A nut is needed to clamp two bearing inner rings, and the spacer between them, on the hollow hub of a gimbal motor. It turns with the hub.

Measure rearward from the face of the rear inner ring. The hub has an M35 x 0.75 thread and ends at 5.5 mm. The inner ring is 39.2 mm outside; next to it, from 39.5 mm diameter, is a fixed shield sunk 0.4 mm into the bearing. From 3.5 to 6.5 mm the nut is surrounded by a fixed opening of 42.5 mm. A customer's circuit board lies at 6.5 mm, so stay below the hub's end.

Tightening torque is 15 N m, applied from the rear before the part with that opening goes on. Even then a fixed 47 mm bore surrounds the first 3.1 mm. The bearings must sit square. The motor runs at up to 534 rpm either way, in dry surroundings. Plan for 1,500 a year.

A spanner round the outside would reach only the last 1.4 mm of the nut, so it is driven from its rear face. Four 2.2 mm holes on a 39 mm circle take a pin spanner. At 15 N m each pin pushes with 15 / 0.0195 / 4 = 190 N, along the circle and not toward the 0.4 mm of metal outside the holes.

The body is 42 mm across and runs 0.25 mm clear of the opening. At 4.5 mm thick it ends 1 mm short of the hub's end and still has five full turns of thread. The clamp is about 15 / (0.2 x 0.035) = 2.1 kN. Threadlocker on the thread keeps the nut tight, whichever way the motor turns.

A nose 38.4 mm across and 0.5 mm high presses on the inner ring alone and keeps the body 0.9 mm from the shield.

I turn it from 6061-T6 tube. The nose is faced square to the thread, because a tilted face would tilt the bearing. The holes are drilled in a jig.

The part in build123d (millimetres):

```python
"""Ring nut. Z = 0 is its rear face and +Z points to the bearing: the nose meets the inner ring at Z = 4.5."""

import math
from build123d import *

BREAK = 0.2  # broken edge
BEARING_D = 35
ABUTMENT_D = 38.4  # of the nose, which touches the inner ring only
NUT_OD = 42
NUT_T = 4.5
NUT_SINK_D = 36.2
NUT_NOSE = 0.5
NUT_HOLES = 4
NUT_HOLE_D = 2.2
NUT_PCD = 39
UP = (Align.CENTER, Align.CENTER, Align.MIN)


def rims(part, *places):
    """The round edges about the axis, each given as (diameter, z)."""
    return [e for e in part.edges().filter_by(GeomType.CIRCLE) if math.hypot(e.arc_center.X, e.arc_center.Y) < 1e-3
            and any(abs(2 * e.radius - d) < 1e-3 and abs(e.arc_center.Z - z) < 1e-3 for d, z in places)]


def face_at(z, up):
    """A plane to drill from: its normal points along +Z if up is 1, along -Z if it is -1."""
    return Plane((0, 0, z), x_dir=(1, 0, 0), z_dir=(0, 0, up))


with BuildPart() as nut:
    Cylinder(NUT_OD / 2, NUT_T - NUT_NOSE, align=UP)
    Cylinder(ABUTMENT_D / 2, NUT_T, align=UP)  # nose that seats on the rear inner ring
    with Locations(face_at(0, -1)):
        CounterSinkHole(BEARING_D / 2, NUT_SINK_D / 2, NUT_T, 90)  # M35 x 0.75
    chamfer(rims(nut, (NUT_OD, 0), (NUT_OD, NUT_T - NUT_NOSE)), BREAK)
    with PolarLocations(NUT_PCD / 2, NUT_HOLES):  # for a pin spanner
        Hole(NUT_HOLE_D / 2)

result = nut.part
```
